Strip is braked between two felts, and this crosspiece presses the upper felt's shoe down, sliding on two upright 10 mm studs 88 mm apart. About the middle between the studs, a spring 18 mm outside stands on it round each stud with up to 165 N, the shoe beneath is 64 x 40 mm and 8 mm thick, and two levers, 9.5 mm thick and centred 65.25 mm out, lift the crosspiece from below by 2.2 mm, touching it first 17 mm behind the studs' line with new felts, and 28 mm behind it with worn ones. It sinks by up to 4.5 mm as the felts wear, strip may be only 8 mm wide, oil and dust are present, and 30 a year are wanted.

The levers lift off centre, so the crosspiece wants to tip and jam on its studs. That sets its thickness: 20 mm of guide length with holes of 10.1 mm lets it tilt by 0.1/20, or 0.3 mm over its width.

Strength is no issue. On 8 mm strip the springs bend it with at most 165 N x 44 mm = 7.3 N m, and a section of 53.5 x 20 mm sees 2.0 N/mm². Plain S235, milled and painted, will do, with the stud holes masked, as paint would take up their 0.1 mm of play.

The length of 144 mm covers both levers with 2 mm over. The width of 53.5 mm covers the shoe, and reaches 21.5 mm in front of the studs' line but 32 mm behind it. The rear needs more because the levers' first touch moves back as the felts wear, from 17 to 28 mm behind that line, which leaves 4 mm to spare. With the rear edge at 21.5 mm too, the levers would meet that edge from about 1.5 mm of wear, and at 4.5 mm their touch would lie 6.5 mm past it. They would then shove the crosspiece against its studs, where it can jam. Lifted from below at 28 mm, it jams only from a friction of 20/(2 x 28) = 0.36, and oiled steel has about 0.15. The holes would also let it go on back to front, so whoever fits it must see that the 32 mm side points to the rear.

Four M4 screws from above hold the shoe, 52 x 24 mm apart. Their heads are sunk 6 mm, and the counterbores stay 8.6 mm clear of the springs.

The model, in CadQuery:

```python
"""Drag bridge.

The origin is midway between the studs, on the feed table's top, 73 mm below the underside; +Y points to the rear.
"""

import cadquery as cq

CLEARANCE = {3: 3.4, 4: 4.5, 5: 5.5, 6: 6.6, 8: 9, 10: 11, 12: 13.5, 16: 17.5, 20: 22}
COUNTERBORE = {3: 6.5, 4: 8, 5: 9.5, 6: 11, 8: 14, 10: 17.5, 12: 20, 16: 26}

DRAG_BRIDGE = (144, 53.5)
DRAG_BRIDGE_REAR = 32  # with worn felts the levers touch it 28 behind the studs' line
DRAG_BRIDGE_Z = (73, 93)
DRAG_STUD_XS = (-44, 44)
PAD_SCREWS = 4
PAD_SCREWS_SUNK = 6

result = (
    cq.Workplane("XY", origin=(0, 0, DRAG_BRIDGE_Z[0]))
    .pushPoints([(0, DRAG_BRIDGE_REAR - DRAG_BRIDGE[1] / 2)])
    .box(*DRAG_BRIDGE, DRAG_BRIDGE_Z[1] - DRAG_BRIDGE_Z[0], centered=(True, True, False))
    .faces(">Z")
    .workplane()
    .pushPoints([(x, 0) for x in DRAG_STUD_XS])
    .hole(10.1)
    .faces(">Z")
    .workplane()
    .rarray(52, 24, 2, 2)
    .cboreHole(CLEARANCE[PAD_SCREWS], COUNTERBORE[PAD_SCREWS], PAD_SCREWS_SUNK)
)
```
